A thumb steers a model aircraft through this part, which sits on the lever of a two-axis stick and must keep the opening round it covered. Heights are from the stick's pivot. The lever is a plain 2 mm steel pin that ends at 17 mm and tilts 25 degrees every way. It passes through a 31 mm hole in a face plate that lies from 3 to 5.5 mm. The circuit board is at −8 mm, and the stick's housing fills the space up to 4 mm high and 11 mm out from the axis. The thumb pushes sideways all the time and down with up to 25 N. Pupils press the part on without tools. Two per handset, 40,000 a year.

A dome centred on the pivot keeps the same gap at every tilt, so I give it a 15.2 mm radius. It passes through the hole with 0.3 mm to spare, and in place leaves 0.6 mm at the plate's underside. Its rim lies 1 mm below the pivot. At 25 degrees the low side dips to 7.3 mm, 0.7 mm off the board, and the high side rises to 5.5 mm, level with the face's top, so only a narrow gap shows.

I mould it in ABS, stiff enough for a 1.2 mm wall and tough enough for a press fit. The neck between dome and pad is undercut, so two slides form it.

The bore is 2.2 mm wide with three ribs. For the last 1.2 mm they are 0.09 mm tight on the diameter and crush on the pin; below that they are only 0.02 mm tight and steady it, which keeps the push-on force down. The lever's end meets the bore's end, so a 25 N press doesn't load the ribs. The 14 mm thumb pad has 20 notches for grip.

CAD program (CadQuery, mm):

```python
"""Stick cap. Hollow dome about the stick's pivot, with a neck and a serrated thumb pad."""

import math
import cadquery as cq

RIB_GRIP, RIB_RELIEF, LEAD_IN = 0.09, 0.1, 0.3      # moulded bores: overlap at the crush ribs, play between them, chamfer
LEVER_D, LEVER_H, LEVER_END_R = 2, 17, 0.3
DOME_R, DOME_WALL = 15.2, 1.2
DOME_RIM = -1                   # at full tilt it stays in the face plate's hole and clears the board
NECK_D, BOSS_Z = 5.4, 9
STICK_RIB_R = 0.3               # three ribs in the bore; about 30 N push the cap on
STICK_RIB_STEPS = [(RIB_GRIP, 1.2), (0.02, 7)]      # overlap and length: they crush at the bore's end, and steady the lever below
THUMB_D, THUMB_FLAT_D = 14, 8.5
THUMB_Z, THUMB_EDGE, THUMB_RIM, THUMB_TOP = 17.5, 18, 19, 20.2
THUMB_NOTCHES, THUMB_NOTCH = 20, 0.9


def dome_point(radius, r):
    return r, math.sqrt(radius ** 2 - r ** 2)


def crush_rib(radius, height):
    """Hangs from the end of a bore, and is pointed toward its mouth."""
    return (
        cq.Workplane("XZ")
        .polyline([(0, 0), (radius, 0), (radius, LEAD_IN - height), (radius / 3, -LEAD_IN - height), (0, -LEAD_IN - height)])
        .close()
        .revolve()
        .val()
    )


inner, neck, bore = DOME_R - DOME_WALL, NECK_D / 2, LEVER_D / 2 + RIB_RELIEF
mouth, draft = bore + LEAD_IN, -DOME_RIM * math.tan(math.radians(2))
part = (
    cq.Workplane("XZ")
    .moveTo(DOME_R, 0)
    .threePointArc(dome_point(DOME_R, DOME_R / 2), dome_point(DOME_R, neck))
    .polyline(
        [(neck, THUMB_Z), (THUMB_D / 2, THUMB_EDGE), (THUMB_D / 2 - 0.05, THUMB_RIM), (THUMB_FLAT_D / 2, THUMB_TOP), (0, THUMB_TOP - 0.4),
         (0, LEVER_H), (bore, LEVER_H), (bore, BOSS_Z + LEAD_IN), (mouth, BOSS_Z), (neck - 0.5, BOSS_Z), dome_point(inner, neck - 0.4)],
        includeCurrent=True,
    )
    .threePointArc(dome_point(inner, inner / 2), (inner, 0))
    .lineTo(inner + draft, DOME_RIM)
    .lineTo(DOME_R, DOME_RIM)
    .close()
    .revolve()
)
part = part.edges("%CIRCLE").filter(lambda e: abs(e.radius() - neck) < 0.01).fillet(1)
part = part.edges("%CIRCLE").filter(lambda e: abs(e.radius() - (neck - 0.4)) < 0.01).fillet(DOME_WALL / 2)
part = (
    part.edges("%CIRCLE")
    .filter(lambda e: abs(e.radius() - bore) < 0.01 and abs(e.Center().z - LEVER_H) < 0.01)
    .fillet(LEVER_END_R)
)

for grip, length in STICK_RIB_STEPS:
    rib = crush_rib(STICK_RIB_R, length)
    ribs = (
        cq.Workplane("XY", origin=(0, 0, LEVER_H))
        .polarArray((LEVER_D - grip) / 2 + STICK_RIB_R, 0, 360, 3)
        .eachpoint(lambda loc: rib.moved(loc), True)
    )
    part = part.union(ribs)

slope = math.degrees(math.atan2(THUMB_TOP - THUMB_RIM, (THUMB_D - THUMB_FLAT_D) / 2))
notch = (
    cq.Workplane("XY")
    .box(THUMB_D - THUMB_FLAT_D, THUMB_NOTCH, THUMB_NOTCH)
    .rotate((0, 0, 0), (1, 0, 0), 45)
    .rotate((0, 0, 0), (0, 1, 0), slope + 5)
    .val()
)
notches = (
    cq.Workplane("XY", origin=(0, 0, THUMB_RIM))
    .polarArray(THUMB_D / 2, 180 / THUMB_NOTCHES, 360, THUMB_NOTCHES)
    .eachpoint(lambda loc: notch.moved(loc), True)
)
result = part.cut(notches)
```
